An encoder cable leaves the top of a motor's plastic end cap. It is laid in from behind with its grommet, and your part closes the opening after it.

Zero is the seat in the cap's end, 2 mm below the cap's outer face; heights are above the motor's axis. The seat's recess is 22.9 mm wide, from 25.35 to 36.75 mm high, with 2.15 mm corner radii. The cable is 7.2 mm thick and runs upward 6 mm inside the seat. Above the grommet, from 36.2 to 38 mm, it passes a 7.4 mm wide slot that is open to the rear.

The grommet stands 1 mm proud of the seat and must be pressed flush, since its squeeze seals and holds the cable. Two 2.9 mm tapping screws go in 8.4 mm either side of the middle at 32.4 mm. The part should look like the cap's own surface. 3,000 per year, in warm, oily air.

Two jobs meet here: pressing the grommet and closing the slot. One injection-moulded piece of PBT-GF30 V0 does both, parted on the face that lies on the cap.

The plate is 22.6 × 11.1 × 2 mm, so it lies flush in its recess with 0.15 mm all round. Drawn down to its seat, it presses the rubber in by 1 mm. The seat is a hard stop, so the screws can't over-squeeze it. Their holes are 3.2 mm, which leaves the plate free to settle.

From the plate's upper edge a tongue 7.1 mm wide fills the slot behind the cable. It reaches 4.5 mm in and ends in a hollow saddle of 3.7 mm radius. That follows the cable with 0.1 mm to spare, so the rubber does the gripping and the jacket isn't pinched. The tongue stands 0.4 mm above the slot's top and has 0.5° of draft.

The part in FreeCAD (millimetres):

```python
"""Cable clamp, drawn in its place on the motor: the seat lies at z = -208.5, +Z points into the cap, and y is the height above the motor's axis."""

import FreeCAD as App
import Part
from FreeCAD import Vector
import math

CAP_BACK = -210.5
OUTLET_TOP = 38
CABLE_Z = -202.5
CABLE_SLOT = 7.4
TONGUE_PROUD = 0.4
OUTLET_POCKET_TOP = 36.2
OUTLET_SCREW_AT = (8.4, 32.4)
OUTLET_SCREW = 2.9
CLAMP_PLATE_W, CLAMP_PLATE_T, CLAMP_PLATE_BOTTOM, CLAMP_PLATE_TOP = 22.6, 2, 25.5, 36.6
CLAMP_SEAT_Z, CLAMP_PLAY = CAP_BACK + CLAMP_PLATE_T, 0.15  # the plate lies flush in the cap's end


def pair(x, y):
    return [(x, y), (-x, y)]


def clamp_plate(play=0):
    """The cable clamp's plate, that much larger all round."""
    width = CLAMP_PLATE_W + 2 * play
    height = CLAMP_PLATE_TOP - CLAMP_PLATE_BOTTOM + 2 * play
    corner = Vector(-width / 2, CLAMP_PLATE_BOTTOM - play, CLAMP_SEAT_Z - CLAMP_PLATE_T)
    plate = Part.makeBox(width, height, CLAMP_PLATE_T, corner)
    upright = [e for e in plate.Edges if e.BoundBox.ZLength > CLAMP_PLATE_T / 2]
    return plate.makeFillet(2 + play, upright)


def tongue_profile(z, inset):
    """The tongue's outline at height z, that much smaller all round."""
    x = CABLE_SLOT / 2 - CLAMP_PLAY - inset
    low = OUTLET_POCKET_TOP + inset
    high = OUTLET_TOP + TONGUE_PROUD - inset
    return Part.makePolygon([
        Vector(-x, low, z),
        Vector(x, low, z),
        Vector(x, high, z),
        Vector(-x, high, z),
        Vector(-x, low, z),
    ])


tongues = []
for reach in (CABLE_Z - 1.5 - CLAMP_SEAT_Z, -CLAMP_PLATE_T):  # a tongue closes the slot behind the cable
    inset = abs(reach) * math.tan(math.radians(0.5))
    profiles = [tongue_profile(CLAMP_SEAT_Z, 0), tongue_profile(CLAMP_SEAT_Z + reach, inset)]
    profiles.sort(key=lambda wire: wire.BoundBox.ZMin)
    tongues.append(Part.makeLoft(profiles, True, True))
clamp = clamp_plate().multiFuse(tongues).removeSplitter()

cable = Part.makeCylinder(CABLE_SLOT / 2, CABLE_SLOT, Vector(0, OUTLET_POCKET_TOP, CABLE_Z), Vector(0, 1, 0))
clamp = clamp.cut(cable)
for x, y in pair(*OUTLET_SCREW_AT):
    hole = Part.makeCylinder(OUTLET_SCREW / 2 + 0.15, CLAMP_PLATE_T + 2, Vector(x, y, CAP_BACK - 1))
    clamp = clamp.cut(hole)

result = clamp
Part.show(result)
```
